This wall closes the open side of a folded steel vacuum case and is also the track for a gate carriage. The case is 177 mm long with 2.5 mm walls; its mouth is 76.1 mm wide, and ledges in the mouth carry the wall's inner face. From the bonnet end, a port with a 55 mm spigot is welded in at 132 mm on the centre line. When the valve is shut, two bronze wheels with 6 mm treads press 350 N each on the wall, at 131.5 mm and 32.4 mm either side of centre. Inside is high vacuum and outside atmosphere, over a free span of 75 mm. No crevice may stay open to the vacuum along the side seams, which can be reached only from outside. The yearly need is 400.

It has to be flat, weldable and leak-tight, so it is a laser-cut plate of stainless 304, 177 × 76 mm. That leaves 0.05 mm each side in the mouth.

At 2.5 mm it matches the case walls for welding. Atmosphere on the 75 mm span gives at most 0.75 × 0.1 × 75² / 2.5² = 68 MPa. The loaded wheels run on the strip between the port hole and the side seam, about 10 mm wide and held by a weld on both edges.

The two long outer edges are bevelled 2 mm, leaving a 0.5 mm root. The weld from outside can then melt right through, and no gap is left on the vacuum side. The port hole is 55.2 mm, for 0.1 mm of play round the spigot.

The part in FreeCAD (millimetres):

```python
"""Track wall."""

import FreeCAD as App
import Part
from FreeCAD import Vector

CASE_L = 177
CASE_W = 80
WALL = 2.5
CASE_SOCKET = 2
LEDGE, BEVEL = 0.5, 2  # the seams that are welded right through from outside
FLANGE_T = 10
INNER_W = CASE_W - 2 * WALL
MOUTH_W = INNER_W + 2 * LEDGE
CASE_X = FLANGE_T - CASE_SOCKET
PORT_X = 140
SPIGOT_HOLE = 55.2

# cross-section with both lower long edges bevelled
profile = Part.makePolygon([
    Vector(0, -MOUTH_W / 2 + BEVEL, 0),
    Vector(0, MOUTH_W / 2 - BEVEL, 0),
    Vector(0, MOUTH_W / 2, BEVEL),
    Vector(0, MOUTH_W / 2, WALL),
    Vector(0, -MOUTH_W / 2, WALL),
    Vector(0, -MOUTH_W / 2, BEVEL),
    Vector(0, -MOUTH_W / 2 + BEVEL, 0),
])
wall = Part.Face(profile).extrude(Vector(CASE_L, 0, 0))

hole = Part.makeCylinder(SPIGOT_HOLE / 2, WALL + 2, Vector(PORT_X - CASE_X, 0, -1))
wall = wall.cut(hole)

result = wall
Part.show(result)
```
